An upright panel with a servo drive and wiring, about 10 kg in all, stands in the base of a machine on two feet, one at each end. Design the foot. The panel's end flange is 40 mm wide, and its lower edge is 85 mm above the steel floor, so that cables pass beneath. Two M5 screws on an upright line 2 mm off the flange's middle, toward its free edge, 105 and 150 mm above the floor, hold the foot. In the floor two M5 threads lie 25 mm outward from the flange's face and 40 mm apart, centred on the same line. A long key must reach them from above. The machine is shipped by lorry. Forty feet are needed a year.

Two faces at right angles, each with two screws, call for a folded bracket. I cut it from 3 mm steel S235 and bend it once; it is then zinc-plated and yellow-passivated.

The upright leg is 170 mm high, which puts 20 mm of metal above the upper panel screw. The lower leg points away from the panel and is 40 mm deep, so the floor screws stand in the open and the key comes straight down. The panel's weight runs down the upright leg, close to the bend.

A width of 70 mm leaves 15 mm beside each floor screw and gives the panel a broader stance than its own 40 mm flange. All four holes are plain, 5.5 mm, which allows some shift when the panel is lined up.

CAD program (build123d, mm):

```python
"""Panel foot.

Sizes are given in the machine's axes, with the floor at z = 120 and the face of the panel's flange at x = 170.
The finished piece has its origin at its low corner: the floor at z = 0, the flange's face at x = 40, the line of the panel screws at y = 35.
"""

import math
from functools import cache
from itertools import product as cross
from typing import NamedTuple
from build123d import *

X, Y, Z = Vector(1, 0, 0), Vector(0, 1, 0), Vector(0, 0, 1)
HERE = Location()
CLEARANCE = {3: 3.4, 4: 4.5, 5: 5.5, 6: 6.6, 8: 9}
CAP, BUTTON, GRUB, EARTHING = "ISO4762", "ISO7380", "ISO4026", "earthing screw with captive toothed lock washer"
RETAINING = "bearing retaining screw with locking patch, flat head 19.5,"
SCREW_LENGTHS = {  # the lengths that are kept in stock
    CAP: {3: (8,), 4: (8, 16, 60), 5: (8, 16, 20, 35, 70, 110), 6: (25,), 8: (20,)},
    BUTTON: {4: (8,)},
    RETAINING: {8: (10,)},
    GRUB: {5: (5,)},
    EARTHING: {5: (8,)},
}
SCREW_NAMES = {CAP: "Cap screw", BUTTON: "Button screw", GRUB: "Set screw", EARTHING: "Earth screw", RETAINING: "Retaining screw"}


class Span(NamedTuple):
    """The room that a piece takes in its section."""

    x0: float
    x1: float
    y0: float
    y1: float
    z0: float
    z1: float
    x = property(lambda s: (s.x0 + s.x1) / 2)
    y = property(lambda s: (s.y0 + s.y1) / 2)
    z = property(lambda s: (s.z0 + s.z1) / 2)
    low = property(lambda s: Vector(s.x0, s.y0, s.z0))
    size = property(lambda s: (s.x1 - s.x0, s.y1 - s.y0, s.z1 - s.z0))

    def xs(self, inset=0):
        return self.x0 + inset, self.x1 - inset

    def ys(self, inset=0):
        return self.y0 + inset, self.y1 - inset

    def zs(self, inset=0):
        return self.z0 + inset, self.z1 - inset

    def but(self, **faces):
        return self._replace(**faces)

    def inset(self, x=0, y=0, z=0):
        return Span(*self.xs(x), *self.ys(y), *self.zs(z))


class Screws(NamedTuple):
    """A set of like screws. The points lie on the joint face, way is where the shanks point, grip is what they clamp."""

    kind: str
    d: int
    length: int
    grip: float
    seats: tuple
    size = property(lambda s: f"M{s.d}x{s.length}")
    name = property(lambda s: f"{SCREW_NAMES[s.kind]} {s.size}")

    def on(self, *places):
        return self._replace(seats=tuple(place * seat for place in places for seat in self.seats))


def about(middle, size):
    return middle - size / 2, middle + size / 2


def grid(xs, ys, zs):
    return list(cross(*(v if isinstance(v, tuple) else (v,) for v in (xs, ys, zs))))


def facing(at, z_way, x_way=None):
    return Location(Plane(origin=at, z_dir=z_way, x_dir=x_way))


def turns(x, y, count=2):
    """Even turns about the upright through x, y."""
    return [Pos(x, y) * Rot(0, 0, 360 * k / count) * Pos(-x, -y) for k in range(count)]


def screws(d, way, points, grip, bite=None, kind=CAP):
    length = next(n for n in SCREW_LENGTHS[kind][d] if n >= grip + (bite or 1.25 * d))
    return Screws(kind, d, length, grip, tuple(facing(point, way) for point in points))


def skin(span, face, t):
    """The layer of a span that lies at one face, such as "z1"."""
    other = face[0] + ("1" if face[1] == "0" else "0")
    return span.but(**{other: getattr(span, face) + (t if face[1] == "0" else -t)})


def corner(span):
    """Where the origin of a piece lies: the low corner of its span."""
    return Pos(span.low)


def datum(span):
    """The work plane on which section sizes give a piece that has this corner as its origin."""
    return Plane(origin=-span.low)


FLOOR_Z = 120
SHEET = 1.5
DRIVE_PANEL = Span(170, 930, 620, 660, 205, 570)
PANEL_FOOT = Span(DRIVE_PANEL.x0 - 40, DRIVE_PANEL.x0, *about(642, 70), FLOOR_Z, 290)
PANEL_FEET = turns(DRIVE_PANEL.x, PANEL_FOOT.y)
PANEL_FOOT_SCREWS = screws(5, -Z, grid(PANEL_FOOT.x0 + 15, PANEL_FOOT.ys(15), FLOOR_Z), 3, 3).on(*PANEL_FEET)
DRIVE_PANEL_SCREWS = screws(5, X, grid(DRIVE_PANEL.x0, PANEL_FOOT.y, (225, 270)), 3, 5).on(*PANEL_FEET)
CUT = Mode.SUBTRACT
FROM_BASE = (Align.CENTER, Align.CENTER, Align.MIN)


def block(span, each=(HERE,), mode=Mode.ADD):
    with Locations(*[place * corner(span) for place in each]):
        Box(*span.size, align=Align.MIN, mode=mode)


def folded(span, face, flanges, t=SHEET, **depths):
    """Sheet at one face of the span, with flanges bent at an inside radius of one thickness; they fill the span unless a depth is named."""
    inward = lambda side: 1 if side[1] == "0" else -1
    web = skin(span, face, t).but(**{side: getattr(span, side) + 2 * t * inward(side) for side in flanges.split()})
    block(web)
    for side in flanges.split():
        along = next(axis for axis in "xyz" if axis not in (face[0], side[0]))
        depth = depths.get(side, span.size["xyz".index(face[0])])

        def at(u, v):
            point = {side[0]: getattr(span, side) + u * inward(side), face[0]: getattr(span, face) + v * inward(face), along: getattr(web, along + "0")}
            return Vector(point["x"], point["y"], point["z"])

        outer, inner = 2 * t * (1 - math.sqrt(0.5)), t * (2 - math.sqrt(0.5))
        section = Wire([
            Edge.make_three_point_arc(at(2 * t, 0), at(outer, outer), at(0, 2 * t)),
            *Wire.make_polygon([at(0, 2 * t), at(0, depth), at(t, depth), at(t, 2 * t)], close=False).edges(),
            Edge.make_three_point_arc(at(t, 2 * t), at(inner, inner), at(2 * t, t)),
            Edge.make_line(at(2 * t, t), at(2 * t, 0)),
        ])
        add(Solid.extrude(Face(section), {"x": X, "y": Y, "z": Z}[along] * web.size["xyz".index(along)]))


def holes_for(fixing, d, start, depth, each):
    """Holes on the axes of a set of screws; a piece that stands in several places gets those of each."""
    with Locations(*[place.inverse() * seat * Pos(0, 0, start) for place in each for seat in fixing.seats]):
        Cylinder(d / 2, depth, align=FROM_BASE, mode=CUT)


def clear(*fixings, each=(HERE,)):
    for fixing in fixings:
        holes_for(fixing, CLEARANCE[fixing.d], -fixing.grip, fixing.grip, each)


@cache
def make_panel_foot():
    with BuildPart(datum(PANEL_FOOT)) as part:
        folded(PANEL_FOOT, "x1", "z0", 3)
        clear(PANEL_FOOT_SCREWS, DRIVE_PANEL_SCREWS)
    return part.part


result = make_panel_foot()
```
